Oil leaves a hydraulic tank through a short pipe and a rubber hose to the pump. Design the pipe.

Datum is the point where its axis crosses the tank wall's outer face. The wall is 3 mm steel, and the pipe passes it at 45° through a hole for 36 mm outside diameter. Its whole inner rim must stand clear inside the tank. Outside, the hose has a 35 mm bore and its end stops 27 mm from the datum along the axis. A 12 mm wide clip starts 1.5 mm further out.

Flow is up to 52 L/min under slight suction. Keep the speed below 1.3 m/s, and let no air in past the hose. The hose must not creep off under vibration. We build 150 a year.

Speed sets the bore. At 31 mm the area is 755 mm², and 52 L/min runs at 1.15 m/s. With 36 mm outside, 2.5 mm of wall remains, and the hose stretches by 1 mm as it goes on.

The slanted wall sets the length inside. It meets the pipe's far side 18 mm further along the axis, plus 4.2 mm for its thickness, so a 26 mm tail brings the whole rim clear. Outside, 54 mm gives the hose 27 mm of grip and leaves room for the weld.

Three grooves, 4 mm wide and 1 mm deep, start 7, 14 and 21 mm from the mouth. The clip lies over the second and third and presses the rubber into them. The stub is turned, bored and grooved on a lathe from 38 x 4 mm S355 tube, which welds readily to the tank; 36 x 2.5 mm is not a usual stock size. Both ends are chamfered by 1 mm.

CAD program (FreeCAD, mm):

```python
"""Suction stub."""

import FreeCAD as App
import Part
from FreeCAD import Vector

LEAD = 1
STUB_D = 36
STUB_BORE = 31
STUB_OUT = 54
STUB_IN = 26
RIB_ROOT, RIB_GAP, RIB_GAPS = 34, 4, (7, 14, 21)  # grooves between the ribs of its tail, from the mouth


def ring(outer, inner, length, lead=LEAD):
    tube = Part.makeCylinder(outer / 2, length).cut(Part.makeCylinder(inner / 2, length))
    return tube.makeChamfer(lead, [e for e in tube.Edges if isinstance(e.Curve, Part.Circle)])


root = -STUB_IN
mouth = STUB_OUT

part = ring(STUB_D, STUB_BORE, mouth - root).translated(Vector(0, 0, root))
for z in RIB_GAPS:
    base = Vector(0, 0, mouth - z - RIB_GAP)
    groove = Part.makeCylinder(STUB_D / 2 + 1, RIB_GAP, base).cut(Part.makeCylinder(RIB_ROOT / 2, RIB_GAP, base))
    part = part.cut(groove)

result = part
Part.show(result)
```
